This upright shell is the body of a bench robot's base. Heights are from the table. Below it lies a 194 mm square flange with its top at 10 and a spigot 163.9 across and 2 high. A deck 184.9 across and 7 thick closes the top, flush at 138. Both neighbours have six M4 screws on a 174 circle, the first at 30°, and a 4 mm dowel at 180°.

On the 0° side a connector box is held by four M3 screws, 15 either side of the middle at heights 15.5 and 70.5. A connector 67 x 15.4 x 15 must pass endways at height 43. The 90° side carries two M16 x 1 push buttons with 19 mm heads, and a cell holder with an 18.6 body, a 38 x 22 flange and M3 screws 30 apart.

The robot tilts the shell with up to 60 N m and twists it with 45. It stands indoors; 50 are made a year, and it should be light.

A round shell with fits at both ends is a lathe job, so I turn it from 6061 and drill and mill the sides afterwards. It is 190 across, inside the flange's 194.

The M4 threads and dowels need metal, so each end has a land 14 high and 13 wide, bored to 164. Between the lands the wall is only 5 thick. That takes out π x (90² − 82²) x 93 mm³, about 1.1 kg. At 60 N m the most loaded screw sees 4 x 60 / (6 x 0.174) = 230 N, which is little for M4.

The deck drops into a 185 recess, 7 deep. Buttons and cell holder need a flat seat, so a flat 1 deep runs from height 22 to 118. It is 27 wide and leaves a 4 mm wall, about four turns of the M16 x 1 thread. The 38 mm cable port passes the connector endways. The outside is painted, with fits and threads masked.

CAD program (CadQuery, mm):

```python
"""Base drum."""

import math
import cadquery as cq

PITCH = {2.5: 0.45, 3: 0.5, 4: 0.7, 5: 0.8, 6: 1, 10: 1.5}
LEAD_IN = 0.5
PRESS = 0.02
FLANGE_T = 10
BASE_D, DRUM_TOP = 190, 138
DRUM_WALL, DRUM_BORE, DRUM_LAND, DRUM_SCREW_R, DRUM_DOWEL = 5, 164, 14, 87, 4
DECK_D = 185
DECK_T = 7
BOX_SCREWS = (30, 55)
PORT_Z = 43
PORT_D = 38
DRUM_FLAT, DRUM_FLAT_Z, BUTTON_Z, CELL_Z = 1, (22, 118), (36, 58), 94  # a flat on the 90° side, for the brake release buttons and the encoders' cell
BUTTON_THREAD = (16, 1)
CELL_HOLE = 19
CELL_SCREWS = 30

DECK_BOTTOM = DRUM_TOP - DECK_T
DRUM_DOWELS = [(-DRUM_SCREW_R, 0)]  # one at each end clocks the deck to the flange, and so the robot's upright first axis to the table
BOX_SCREW_OUT = math.sqrt((BASE_D / 2) ** 2 - (BOX_SCREWS[0] / 2) ** 2)


def outward(x):
    """A workplane across the connector box: x across the box, y up, z out."""
    return cq.Workplane("YZ", origin=(x, 0, PORT_Z))


def service():
    """A workplane on the drum's flat: x up, z out."""
    return cq.Workplane("ZX", origin=(0, BASE_D / 2 - DRUM_FLAT, 0))


def drum_section():
    outer, bore, relief = BASE_D / 2, DRUM_BORE / 2, BASE_D / 2 - DRUM_WALL
    low, high = FLANGE_T + DRUM_LAND, DECK_BOTTOM - DRUM_LAND
    return [
        (bore + LEAD_IN, FLANGE_T),
        (outer, FLANGE_T),
        (outer, DRUM_TOP - LEAD_IN),
        (outer - LEAD_IN, DRUM_TOP),
        (DECK_D / 2 + LEAD_IN, DRUM_TOP),
        (DECK_D / 2, DRUM_TOP - LEAD_IN),
        (DECK_D / 2, DECK_BOTTOM),
        (bore, DECK_BOTTOM),
        (bore, high),
        (relief, high),
        (relief, low),
        (bore, low),
        (bore, FLANGE_T + LEAD_IN),
    ]


drum = cq.Workplane("XZ").polyline(drum_section()).close().revolve(360, (0, 0, 0), (0, 1, 0))

drum = drum.cut(
    service()
    .center(sum(DRUM_FLAT_Z) / 2, 0)
    .rect(DRUM_FLAT_Z[1] - DRUM_FLAT_Z[0], BASE_D / 4)
    .extrude(DRUM_FLAT)
)

# flange screws and deck screws, with their dowels
for z, inward in ((FLANGE_T, 1), (DECK_BOTTOM, -1)):
    face = cq.Workplane("XY", origin=(0, 0, z))
    screws = face.polarArray(DRUM_SCREW_R, 30, 360, 6)
    drum = (
        drum.cut(screws.circle(4 / 2).extrude(inward * 9))
        .cut(screws.circle((4 - PITCH[4]) / 2).extrude(inward * (9 + 3 * PITCH[4])))
        .cut(face.pushPoints(DRUM_DOWELS).circle((DRUM_DOWEL - PRESS) / 2).extrude(inward * 7))
    )

# box screws
drum = drum.cut(outward(BOX_SCREW_OUT + 0.5).rarray(*BOX_SCREWS, 2, 2).circle(3 / 2).extrude(-15))

# cable port
drum = drum.cut(outward(BASE_D / 2).circle(PORT_D / 2).extrude(-12))

# buttons
drum = drum.cut(
    service().pushPoints([(z, 0) for z in BUTTON_Z]).circle(BUTTON_THREAD[0] / 2).extrude(-DRUM_WALL)
)

# cell holder and its screws
drum = drum.cut(service().center(CELL_Z, 0).circle(CELL_HOLE / 2).extrude(-DRUM_WALL))
drum = drum.cut(
    service()
    .pushPoints([(CELL_Z + side * CELL_SCREWS / 2, 0) for side in (-1, 1)])
    .circle(3 / 2)
    .extrude(-DRUM_WALL)
)

result = drum
```
